In a two-axis microphone mount, this spacer joins the lower carriage's plate to the underside of the 20 mm wide upper rail that crosses above it. Along that rail from the spacer's centre, two M5 screws at 30 mm either way clamp the stack with 2,000 N each, and two 4 mm dowels at 42 mm either way keep it square; the plate below offers a seat 98 mm long and 22 mm wide. A motor on the upper carriage hangs 15.5 mm below the upper rail's underside and must clear the plate by at least 4 mm. With the mount on its side, 9 N acts 150 mm above the spacer's foot, along its length. The shop builds 500 mounts a year, with one spacer each.

The motor needs 15.5 + 4 = 19.5 mm of height. The 20 mm V-slot extrusion in 6063-T6 gives 20 mm, so the motor clears by 4.5 mm, and a sawn length already has two parallel faces as wide as the rail.

I cut it 96 mm long. That stays on the 98 mm seat and leaves 6 mm beyond each dowel's centre and 18 mm beyond each screw's.

The sideways load makes 9 x 150 = 1,350 N mm. Along its length the foot reaches 48 mm from the centre, so the two screws share 28 N, far below their clamping force. Even across the width, where the flat of the foot reaches only 8.5 mm from the centreline, the same load would ask just 159 N of them.

The screw holes are 5.5 mm and run right through. The dowel holes are reamed to 3.98 mm, so the dowels press in here and stand out at both faces to guide plate and rail. These holes are masked during black anodising to keep their size.

The model, in FreeCAD:

```python
"""Riser."""

import math
import FreeCAD as App
import Part
from FreeCAD import Vector

RAIL = 20
RISER_LENGTH = 96
RAIL_CORNER = 1.5
CORE_HOLE = 4.2
SLOT_MOUTH = 9.2
SLOT_NECK = 6.2
SLOT_LIP = 1.8
SLOT_WIDTH = 11
SLOT_DEPTH = 6.25
RAIL_WEB = 1.5
FACE = RAIL / 2
SLOT_FLOOR = 2 * (FACE - SLOT_DEPTH) - RAIL_WEB * math.sqrt(2)
SLOT_SHOULDER = SLOT_DEPTH - (SLOT_WIDTH - SLOT_FLOOR) / 2
RISER_SCREW_X = 30  # 18 of web on each side of a screw bear its 2000 N with about 105 MPa
DOWEL_X = 42
DOWEL_TIGHT = 3.98
M5_CLEAR = 5.5


def both_sides(points):
    """An outline that is symmetric about Y, from its right half."""
    return [*points, *[(-x, y) for x, y in reversed(points)]]


def rail(length):
    slot = [(SLOT_FLOOR / 2, FACE - SLOT_DEPTH), (SLOT_WIDTH / 2, FACE - SLOT_SHOULDER), (SLOT_WIDTH / 2, FACE - SLOT_LIP), (SLOT_NECK / 2, FACE - SLOT_LIP),
            (SLOT_NECK / 2, FACE - (SLOT_MOUTH - SLOT_NECK) / 2), (SLOT_MOUTH / 2, FACE)]
    bar = Part.makeBox(length, RAIL, RAIL, Vector(-length / 2, -FACE, -FACE))
    corners = [e for e in bar.Edges if abs(e.CenterOfMass.x) < 0.001 and e.BoundBox.XLength > length / 2]
    bar = bar.makeFillet(RAIL_CORNER, corners)
    bar = bar.cut(Part.makeCylinder(CORE_HOLE / 2, length, Vector(-length / 2, 0, 0), Vector(1, 0, 0)))

    points = [Vector(-length / 2, x, y) for x, y in both_sides(slot)]
    groove = Part.Face(Part.makePolygon(points + [points[0]])).extrude(Vector(length, 0, 0))
    for i in range(4):
        bar = bar.cut(groove.rotated(Vector(0, 0, 0), Vector(1, 0, 0), 90 * i))
    return bar


riser = rail(RISER_LENGTH)
for x, diameter in [(RISER_SCREW_X, M5_CLEAR), (DOWEL_X, DOWEL_TIGHT)]:
    for side in (-1, 1):
        riser = riser.cut(Part.makeCylinder(diameter / 2, 2 * RAIL, Vector(side * x, 0, -RAIL)))

result = riser
Part.show(result)
```
